A hand throttle reads its lever's angle with a rotary sensor in the pivot. The sensor's body stays with the fixed handle; this piece makes its shaft follow the lever, without play.

Datum: the lever's upper face, on the pivot axis.
- The lever's head is 40 mm across and 3 thick, with two M2.5 threads through it on a 32 mm circle.
- A hexagon nut, 19 mm across flats, stands on the axis up to 6.1 mm high. It doesn't turn with the lever.
- The sensor's shaft is 6 mm across and ends at 15.5 mm. A flat leaves 4.5 mm of it, from 5.5 mm up to the end.
- The shaft must be free to sit slightly off centre, as it has its own bearings.
- The rider's hand is close by, so no sharp edges.
- Rain and spray; two a year.

I make it a round PA12 cap, 40 mm across like the lever's head and 16 high, so the shaft's end stays just below its top. At two a year, powder printing gives the pocket and cross holes without tooling.

Underneath, a pocket 23.6 mm across and 6.8 deep lets the cap turn freely round the nut. The shaft's hole is 6.4 mm. Play is taken out by a set screw on the shaft's flat, 11 mm up, which presses the shaft against the hole's far side, 0.2 mm off the cap's centre. The cap has to give way, not the shaft: its holes for the screws into the lever are 3.1 mm, which leaves 0.3 mm all round, so at least 0.1 mm remains for an offset of the shaft itself. Tighten the set screw first and those two screws after it; the other way round, the set screw pulls the shaft sideways and loads the sensor's bearings. Its thread is a metal insert melted into a side hole, as a thread in the nylon itself would wear.

Two M2.5 x 8 screws hold the cap down. Their heads sit 5.3 mm above the lever in round wells 5.6 mm across, so the tips end 0.3 mm short of the lever's far face. The wells stop 1.2 mm short of the rim, as slots open to it would lay more edges down the side, where the rider's hand closes. In the hand the cap's top faces down, so rain runs out of them. The top edge is rounded to 4 mm. That alone would leave sharp edges within the hand's reach: square ones at the side hole and the shaft's hole, and one of about 45 degrees where each well cuts into the rounded edge. So all these mouths are rounded to 0.5 mm.

CAD program (CadQuery, mm):

```python
"""Pivot cap. Carries the lever's angle to the potentiometer, without play: a set screw bears on the flat of its shaft."""

import cadquery as cq

HEAD_D = 40
NUT_AF = 19
NUT_H = 6
CAP_PCD, CAP_H, CAP_SEAT, CAP_SCREW = 32, 16, 5.3, 2.5
SET_SCREW_Z = 11
INSERT_X = 11.5
INSERT_L = 6
POT_SHAFT = 6
MOUTH_ROUND = 0.5  # where holes and wells meet the outside, within the hand's reach


def level(z):
    return cq.Workplane("XY", origin=(0, 0, z))


INSERT_SEAT = cq.Plane(origin=(-INSERT_X, 0, SET_SCREW_Z), xDir=(0, 0, 1), normal=(-1, 0, 0))

cap = (
    level(0).circle(HEAD_D / 2).extrude(CAP_H)
    .edges(">Z").fillet(4)
    .cut(level(0).circle(NUT_AF * 0.62).extrude(NUT_H + 0.8))
    .cut(level(0).circle(POT_SHAFT / 2 + 0.2).extrude(CAP_H))
    .cut(cq.Workplane(INSERT_SEAT).circle(4.6 / 2).extrude(HEAD_D / 2))
    .cut(cq.Workplane(INSERT_SEAT).circle(4 / 2).extrude(-(INSERT_L + 1)))
    .cut(cq.Workplane(INSERT_SEAT).circle(3.4 / 2).extrude(-INSERT_X))
    .cut(level(0).polarArray(CAP_PCD / 2, 90, 360, 2).circle(CAP_SCREW / 2 + 0.3).extrude(CAP_H))
    .cut(level(CAP_SEAT).polarArray(CAP_PCD / 2, 90, 360, 2).circle(5.6 / 2).extrude(CAP_H))
)

# the mouths in the top, then the side hole's; each round runs on along its whole mouth
mouths = cap.faces(">Z").edges("%CIRCLE").filter(lambda e: e.radius() < POT_SHAFT).vals()
mouths += cap.edges().filter(lambda e: e.Center().x < 1 - HEAD_D / 2 and e.Center().z > 1).vals()

result = cap.newObject(mouths).fillet(MOUTH_ROUND)
```
